The shell closes a blower's fan from below, admits air to the wheel's eye and keeps delivered air from leaking back there. Take as datum the plane where a vane ring, 54 to 62 mm from the axis, rests on the shell's floor. The wheel's rotating collar, Ø40 inside and 0.8 mm thick, reaches 1.3 mm below the datum, and its front disc lies 3.7 mm above; a steel plate with a Ø130.9 rim, pierced by four 4 mm holes 35.4 mm above the datum, carries the shell and passes 1.5 N·m to it. Outside, a rubber mount grips Ø132 and supports the floor from 54 mm radius outward. Water dripping in must drain when the fan stops; the blocked pressure is 13.5 kPa, and 30,000 are made a year.

A cup drawn from 0.6 mm galvanised steel is thin, stiff and safe in damp air. It is Ø132 and 40 mm high, pressed on the plate's rim and held by four dimples staked 0.9 mm deep into the holes.

The eye is the critical place. The floor's inner edge is drawn back in as a lip of Ø39.2 that stands inside the collar with 0.4 mm of play. Apart from a small weep hole, air can return only through that narrow ring.

A flat floor would hit the collar, which reaches 1.3 mm below it. So the floor drops by 2.5 mm between 48 and 28 mm radius, which leaves 1.2 mm under the collar. The same cone gathers water at the lowest place, where a 3 mm weep hole lets it out. Even at 13.5 kPa that hole leaks only about 2.4 m³/h.

The inlet is trimmed to Ø36 after the lip is drawn.

The part in FreeCAD (millimetres):

```python
"""Fan shell. Heights count from the underside of its flat floor, 0.6 mm below the plane where the vane ring rests."""

import math

import FreeCAD as App
import Part
from FreeCAD import Vector

SHELL_R, SHELL_H, SHELL_T, SHELL_CORNER, NOSE_R, NOSE_FOOT_R, NOSE_H = 66, 40, 0.6, 3, 28, 48, 2.5
INLET_R, INLET_H, INLET_BEND, INLET_HOLE = 19, 2.5, 1.2, 36
WEEP_D = 3
SHELL_WEEP_R = 24
STAKES, STAKE_D, STAKE_Z, STAKE_DEPTH = 4, 4, 36, 0.9


def profile(*corners):
    """Half section through corners (r, z); a third number rounds that corner."""
    points = [Vector(corner[0], 0, corner[1]) for corner in corners]
    bends = []
    for i, corner in enumerate(corners):
        point = points[i]
        if len(corner) < 3:
            bends.append([point])
            continue
        radius = corner[2]
        back = (points[i - 1] - point).normalize()
        ahead = (points[(i + 1) % len(points)] - point).normalize()
        half = back.getAngle(ahead) / 2
        reach = radius / math.tan(half)
        middle = (back + ahead).normalize() * (radius / math.sin(half) - radius)
        bends.append([point + back * reach, point + middle, point + ahead * reach])

    edges = []
    for i, bend in enumerate(bends):
        edges.append(Part.LineSegment(bends[i - 1][-1], bend[0]).toShape())
        if len(bend) == 3:
            edges.append(Part.Arc(*bend).toShape())
    return Part.Face(Part.Wire(edges))


def inlet_floor(lift):
    """The fan shell's coned floor, with the lip that nests in the impeller's collar; lift goes through the sheet."""
    return [(0, INLET_H + lift), (INLET_R + lift, INLET_H + lift, INLET_BEND + lift),
            (INLET_R + lift, lift - NOSE_H, INLET_BEND + SHELL_T - lift), (NOSE_R, lift - NOSE_H, 10), (NOSE_FOOT_R, lift, 10)]


def drawn_cup(radius, height, thickness, corner, floor):
    return profile(*floor(0), (radius, 0, corner), (radius, height), (radius - thickness, height),
                   (radius - thickness, thickness, corner - thickness), *reversed(floor(thickness)))


def stakes(radius, tip_radius, height, depth=0):
    """Cones that point inward at the stake places, from depth below the rim's outside."""
    cone = Part.makeCone(radius, tip_radius, height, Vector(SHELL_R - depth, 0, STAKE_Z), Vector(-1, 0, 0))
    return [cone.rotated(Vector(0, 0, 0), Vector(0, 0, 1), i * 360 / STAKES) for i in range(STAKES)]


staked = True

shell = drawn_cup(SHELL_R, SHELL_H, SHELL_T, SHELL_CORNER, inlet_floor).revolve(Vector(0, 0, 0), Vector(0, 0, 1), 360)
shell = shell.cut(Part.makeCylinder(INLET_HOLE / 2, 2 * SHELL_H, Vector(0, 0, -SHELL_H)))
# Weep hole at the lowest place
shell = shell.cut(Part.makeCylinder(WEEP_D / 2, 2 * SHELL_H, Vector(0, -SHELL_WEEP_R, -SHELL_H)))
# Dimples staked into the fan plate's rim hold against pull and torque
if staked:
    shell = shell.fuse(stakes(STAKE_D / 2, STAKE_D / 2 - 0.6, STAKE_DEPTH + 0.1, SHELL_T - 0.1))
    shell = shell.cut(stakes(STAKE_D / 2 - 0.2, STAKE_D / 2 - 1, STAKE_DEPTH))

result = shell
Part.show(result)
```
